A main wheel of a small aircraft is held between two fork legs under a sprung piston. One design must serve both sides. With two main wheels and 30 aircraft, 120 are needed a year.

Datum: wheel centre; y along the axle, z up.

- Tyre: 120 mm in diameter, 36 mm wide.
- Axle: a 6 mm shoulder screw with a 50 mm shoulder across both legs. The hub and its spacers end at y = ±21.
- Piston's flange: underside at z = 71, 28 mm in diameter, with four M4 threads at 7 mm each way from the centre. Each leg takes two, screwed from below.
- On one side a brake is fixed to the leg's inner face by two M3 screws, 11 mm above and below the axle.
- Hardest landing, per wheel: 600 N up with 480 N aft.
- Wet runways and grit.

Half a fork has the shape of one strip with one bend, but it is milled from solid 6061-T6, which resists wet. An 8 mm cutter leaves the 4 mm inside radius. Folded 5052-H32 sheet would be cheaper and takes that radius without cracking, but is too weak for the foot. The thickness fills the axle's shoulder: 21 + 4 = 25 mm on each side.

The foot lies flat under the flange and leaves 7 mm above the tyre, enough for the screw heads. The two feet meet at the middle. Both brake holes are in every leg, so all four are the same piece.

The upward load bends the foot. Each leg takes 300 N at y = 23, 16 mm outside the screws: 4.8 N m, or 78 MPa across two 4.5 mm holes. Drag also twists the foot by 240 N × 69 mm = 16.6 N m, about 105 MPa in shear. Together that is √(78² + 3 × 105²) = 198 MPa. 5052-H32 is only sure to hold 160 MPa, so a foot of it would be about a quarter over its yield and could stay bent after the hardest landing. 6061-T6 holds 240 MPa, 1.2 times the stress, and is milled because it would crack at this bend. The foot must still be tested.

Along the strip's 32 mm width drag gives only 18 MPa at the upper of two 12 mm windows, which save weight. A folded leg would need its axle and brake holes drilled after bending, to keep them in line; a milled one has no bend to shift them.

CAD program (build123d, mm):

```python
"""Main fork leg. One side of the fork for a wheel of 60 mm radius, built about the axle along Y; its foot lies under the piston's flange. Milled from 6061-T6."""

from build123d import *

GLUE = 0.15
SEAM = GLUE / 2  # each foot stops so far short of the fork's middle
CUT, KEEP = Mode.SUBTRACT, Mode.INTERSECT
MAIN_R = 60
FORK_T, FORK_IN, FORK_W, FORK_R, TYRE_GAP, FORK_SCREWS, BRAKE_SCREWS = 4, 21, 32, 4, 7, ((-7, -7), (7, -7), (-7, 7), (7, 7)), 11
AXLE_HOLE, FORK_WINDOW, FORK_WINDOWS = 6.1, 12, (19, 37)  # the windows lie so far under the fork's foot


def rod(d, start, end, mode=Mode.ADD):
    """A cylinder between two points."""
    way = Vector(end) - Vector(start)
    with Locations(Plane(start, z_dir=way)):
        Cylinder(d / 2, way.length, align=(Align.CENTER, Align.CENTER, Align.MIN), mode=mode)


def post(d, z0, z1, mode=Mode.ADD):
    rod(d, (0, 0, z0), (0, 0, z1), mode)


def outline(corners, radius=0, grow=0):
    """A polygon with round corners, grown or shrunk all round."""
    if sum(a[0] * b[1] - a[1] * b[0] for a, b in zip(corners, corners[1:] + corners[:1])) < 0:
        corners = corners[::-1]
    with BuildSketch() as sketch:
        Polygon(*corners, align=None)
        if grow:
            offset(amount=grow, kind=Kind.INTERSECTION)
        if radius:
            fillet(sketch.vertices(), radius + grow)
    return sketch.sketch


def prism(sketch, z0, z1, mode=Mode.ADD, plane=Plane.XY):
    """A sketch extruded between two offsets of a plane."""
    add([Solid.extrude(plane.offset(z0) * face, plane.z_dir * (z1 - z0)) for face in sketch.faces()], mode=mode)


def along(sketch, x0, x1, mode=Mode.ADD):
    """A sketch in y and z, extruded along x."""
    prism(sketch, x0, x1, mode, Plane.YZ)


def window(x0, x1, y0, y1, radius=0):
    return outline([(x0, y0), (x1, y0), (x1, y1), (x0, y1)], radius)


def bores(d, spots, y0, y1):
    for x, z in spots:
        rod(d, (x, y0, z), (x, y1, z), CUT)


radius = MAIN_R

reach = radius + TYRE_GAP
out, top = FORK_IN + FORK_T, reach + FORK_T
with BuildPart() as part:
    along(window(-out, out, -40, top, FORK_R + FORK_T), -FORK_W / 2, FORK_W / 2)
    along(window(-FORK_IN, FORK_IN, -50, reach, FORK_R), -FORK_W, FORK_W, CUT)
    with BuildSketch(Plane.XZ):
        with Locations((0, 50)):
            SlotCenterToCenter(100, FORK_W, rotation=90)
    extrude(amount=out + 1, both=True, mode=KEEP)
    split(bisect_by=Plane.XZ.offset(SEAM))
    bores(AXLE_HOLE, [(0, 0)], -out, out)
    if radius == MAIN_R:
        bores(3.4, [(0, -BRAKE_SCREWS), (0, BRAKE_SCREWS)], -out, 0)
    bores(FORK_WINDOW, [(0, reach - z) for z in FORK_WINDOWS], -out, out)
    with Locations(FORK_SCREWS):
        post(4.5, reach, top, CUT)

result = part.part
```
